Outlet air at up to 0.9 MPa presses on this flexible wall from below and should push a regulator's setting spring up with about 460 N, while the centre moves 1.5 mm down and 1 mm up without friction. Measured up from the body's ledge (Ø30 mm inside, in a Ø34.4 mm bore), the rim is clamped at 1.8 mm by a ring whose lip, Ø30 to 32 mm, hangs 1 mm below the rest of it; the centre is held on a Ø8 mm hub shoulder between a Ø14 mm flange at 0.9 mm and a Ø22 mm plate at 1.8 mm. A preformed fabric, Ø33 × 0.3 mm, lies in the dry upper face; the air is damp and may carry compressor oil, at 0 to 60 °C, for 100,000 units a year.

A force of 460 N at 0.9 MPa needs 511 mm², which is a circle of Ø25.5 mm. The rolling bead is centred on that circle. It arches 1 mm upward, away from the pressure, and its slack lets the centre move without stretching the sheet. With an inside radius of 1.5 mm, it pulls on the fabric with 0.9 × 1.5 = 1.4 N/mm.

The rubber is NBR, because it stands oil, and it is compression-moulded on to the fabric. The two together are 1.1 mm thick. In the hub's 0.9 mm gap that leaves 0.2 mm of squeeze, enough to seal round the Ø8 mm hole.

The rim is thickened to 2.2 mm and clamped to 1.8 mm, a squeeze of 18%. Outside the clamping ring's lip stands a bead, Ø32 to 34 mm and 1.2 mm high. It hooks behind the lip, so the pressure can't draw the rim inward.

CAD program (build123d, mm):

```python
"""Diaphragm, as moulded. z = 0 is the underside of its web; the rim stands on the body's ledge at z = -1.1."""

from build123d import *

CHAMBER_D = 30
RUBBER_D, RUBBER_T, ROLL_D, ROLL_R, SQUEEZE = 34, 1.1, 25.5, 1.5, 0.2
PLY_D, PLY_T = 33, 0.3  # fabric on the diaphragm's dry side
RIM_BEAD_D, RIM_BEAD_H = 32, 1  # hooks the diaphragm behind the slip ring's lip
HUB_SHOULDER = 8
CUT = Mode.SUBTRACT


def turned(*corners, arc=360, mode=Mode.ADD):
    """Revolves a half section about z; a corner is (diameter, z) or (diameter, z, radius). An arc is centred on +x."""
    with BuildSketch(Plane.XZ.rotated((0, 0, -arc / 2))) as half:
        Polygon(*[(d / 2, z) for d, z, *_ in corners], align=None)
        for d, z, radius in (c for c in corners if len(c) == 3):
            fillet(half.vertices().sort_by_distance((d / 2, z))[0], radius)
    return revolve(half.sketch, Axis.Z, arc, mode=mode)


def tube(outside, bore, low, high, **how):
    return turned((bore, low), (outside, low), (outside, high), (bore, high), **how)


def diaphragm_bead(skin):
    """The rolling bead between plate and rim, up to skin above its underside."""
    return Pos(0, 0, -0.5) * Torus(ROLL_D / 2, ROLL_R + skin, mode=Mode.PRIVATE)


def diaphragm_layer(outside, low):
    """The diaphragm's web, from low above its underside to its top."""
    with BuildPart() as layer:
        tube(outside, HUB_SHOULDER, low, RUBBER_T)
        add(diaphragm_bead(RUBBER_T))
        add(diaphragm_bead(low), mode=CUT)
        split(bisect_by=Plane.XY.offset(low))
    return layer.part


def make_diaphragm_fabric():
    return diaphragm_layer(PLY_D, RUBBER_T - PLY_T)


with BuildPart() as diaphragm:
    add(diaphragm_layer(RUBBER_D, 0))
    tube(RUBBER_D, CHAMBER_D, -RUBBER_T, 0)  # sealing rim
    tube(RUBBER_D, RIM_BEAD_D, RUBBER_T, RUBBER_T + RIM_BEAD_H + SQUEEZE)
    add(make_diaphragm_fabric(), mode=CUT)

result = diaphragm.part
```
